- Keeps two neighbouring valve casings of a brass horn parallel and at the right distance. Four per horn, 6,000 a year.
- The casings are brass, 21.3 mm outside, with axes 26 mm apart. That leaves 4.7 mm between them at the narrowest.
- Each casing has a drilled dimple facing its partner: 4 mm in diameter, at full size to 0.4 mm below the skin, then a 118° point.
- The tubes that cross the same gap are silver-brazed at about 650 °C in the same set-up. The casings are honed afterwards, so nothing may shift.
- Worst load: a 25 N push along one casing, taken by one spacer alone.
- In plain view, and touched by sweaty hands.

The dimples can locate this part, so it gets a spigot at each end and needs no fixture of its own. It is turned from free-cutting brass C360 and silver-brazed together with the tubes.

The body is 4.6 mm long in the 4.7 mm gap, which leaves 0.05 mm for filler at each end. The spigots are 3.9 mm in diameter, again 0.05 mm a side, with a cone that follows the drill point. A flat end comes close to a round casing only near its middle, so the spigot carries much of the joint. In shear it sees 25 / 11.9 = 2.1 MPa. Bending is far worse: the push runs along the axis of one casing, 15.3 mm from the root of the spigot in the other, and that root sees 25 × 15.3 / 5.8 = 66 MPa. C360 softened by brazing yields at about 125 MPa, so it holds.

The body is 7.5 mm across, with a small collar at each end and a rounded middle. Both ends are alike, so it can't go in the wrong way round. Clear lacquer protects it from sweat.

CAD program (CadQuery, mm):

```python
"""Spacer."""

from math import radians, tan
import cadquery as cq

GAP = 0.05
POINT = tan(radians(31))  # a 118 degree drill point
PITCH = 26
CASING_D = 21.3
SPACER_D = 7.5
DIMPLE_D, DIMPLE_DEPTH = 4, 0.4  # locates a spacer on its casing

half, r, pin = (PITCH - CASING_D) / 2 - GAP, SPACER_D / 2, DIMPLE_D / 2 - GAP
end = [
    (0, half + DIMPLE_DEPTH + pin * POINT),
    (pin, half + DIMPLE_DEPTH),
    (pin, half),
    (r, half),
    (r, half - 0.4),
    (r - 0.4, half - 0.9),
]
spacer = (
    cq.Workplane("XZ")
    .polyline(end)
    .threePointArc((r, 0), (r - 0.4, 0.9 - half))
    .polyline([(x, -y) for x, y in reversed(end)])
    .close()
    .revolve(360, (0, 0, 0), (0, 1, 0))
)

result = spacer
```
